On each of a splicer's two feed stages, something must support the coated fibre (up to 3 mm thick) from its clamp to the bay's end, and carry a sensor and a magnet. From a datum 4 mm under the fibre at the splice, x runs outward along the fibre, y across and z up. The stage's top is at z = −0.5 and ends at x = 40, with an M2 thread at x = 35.5 and a 3.6 mm hole at x = 31.6. Over that hole sits a sensor, 3.6 × 3.4 × 2.7 mm, its top at z = 3.7 and its lead going down. A steel arm at x = 28.5 to 29.7 comes down on the fibre, its lower edge at z = 3.9 from y = −18 to 2 on the right stage and, with the axes turned half round, from y = −2 to 18 on the left, as both arms hinge at the bay's front; a 3 × 3 × 2 mm magnet at x = 30, under the arm at y = −6.7 on the right and 6.7 on the left, must draw it. The clamp ends at x = 28.3. The surrounding opening ends at x = 55 and y = ±12, and the stage moves 0.4 mm outward and 2.25 mm inward. 16,000 a year.

The rest is one glass-filled nylon moulding, because it combines a ramp, a sensor seat and two magnet seats at set heights.

A plate 1.5 mm thick lies on the stage and rises to z = 3.6 at its outer end, just below the fibre's axis. Two posts there, 4 mm apart and flared upward, keep any coating up to 3 mm near the middle. The end is at x = 54, so 0.6 mm stays free with the stage fully out; the 22.6 mm width leaves 0.7 mm each side.

Under the arm a narrow anvil reaches z = 3.9, so the fibre is nipped between two hard edges. The magnet's seat puts its top at 3.8, 0.1 mm below the lowered arm, so the two don't touch. A thick coating holds the arm higher and weakens the pull. A single seat at y = −6.7 would serve the right stage only: on the left the magnet would lie 3.2 mm beyond the arm's tip and couldn't hold it down. So the rest has two mirrored seats, centred at y = −6.7 and 6.7; the magnet goes into the one nearer the bay's front, which is under the arm on either stage.

One screw holds the rest. A 3.4 mm hollow boss in the stage's hole sleeves the sensor's lead and limits turning, but it is only 3.9 mm from the screw. With 0.1 mm of play there and 0.15 mm round the screw, the rest can skew by 3.7° and its outer end swing 1.3 mm, more than the 0.7 mm free. So it must be set square in the opening, with a 0.6 mm feeler at each side of its outer end, while the screw is tightened.

CAD program (CadQuery, mm):

```python
"""Fibre rest."""

import math
import cadquery as cq

FIBRE = 4
CLAMP_FOOT = -0.5
ANVIL = FIBRE - 0.1
REST_SCREW = 35.5
DETECTOR_X = 31.6
ARM_X = 28.5
ARM_T = 1.2
ARM_MAGNET, ARM_MAGNET_AT = (3, 3, 2), (30, -6.7, 1.8)
SIDES = (-1, 1)


def block(x0, x1, y0, y1, z0, z1):
    return cq.Workplane("XY", origin=(x0, y0, z0)).box(x1 - x0, y1 - y0, z1 - z0, centered=False)


def peg(x, d, start, end, draft):
    """A round peg going down from start to end, narrowing by the draft."""
    length = start - end
    tip = d / 2 - length * math.tan(math.radians(draft))
    return cq.Workplane(obj=cq.Solid.makeCone(d / 2, tip, length, cq.Vector(x, 0, start), cq.Vector(0, 0, -1)))


(x, y, z), (w, d, _) = ARM_MAGNET_AT, ARM_MAGNET
ramp = [(ARM_X, CLAMP_FOOT), (45.3, CLAMP_FOOT), (47, 1), (54, 2), (54, 3.6), (50.5, 3.6), (42, 1), (ARM_X, 1)]
rest = cq.Workplane("XZ").polyline(ramp).close().extrude(11.3, both=True)
for s in SIDES:
    lip = cq.Workplane("XY", origin=(52.7, s * 5.5, 3.6)).rect(2.4, 7).extrude(2, taper=8)
    post = block(30.5, 32.5, *sorted((s * 2.8, s * 4.8)), 1, 3.6)
    rib = (
        cq.Workplane("XZ", origin=(0, s * 10.75, 0))
        .polyline([(32, 1), (42, 1), (50.5, 3.6), (32, 2.4)])
        .close()
        .extrude(0.55, both=True)
    )
    rest = rest.union(lip).union(post).union(rib)

# anvil and magnet seats under the retention arm
rest = rest.union(block(ARM_X, ARM_X + ARM_T, -2, 2, 1, ANVIL))
for s in SIDES:  # one seat for the right stage, one for the left
    rest = rest.union(block(ARM_X, x + w / 2 + 1, s * y - d / 2 - 1, s * y + d / 2 + 1, 1, 3.2))
    rest = rest.cut(block(ARM_X, x + w / 2 + 0.1, s * y - d / 2 - 0.1, s * y + d / 2 + 0.1, z, 3.2))

rest = rest.cut(cq.Workplane("XY", origin=(REST_SCREW, 0, CLAMP_FOOT)).circle(2.3 / 2).extrude(1 - CLAMP_FOOT))
rest = rest.union(peg(DETECTOR_X, 3.4, CLAMP_FOOT, -3.9, 0.6))  # locates the rest and sleeves the lead
rest = rest.cut(peg(DETECTOR_X, 1.6, 1, -3.9, 1))

result = rest
```
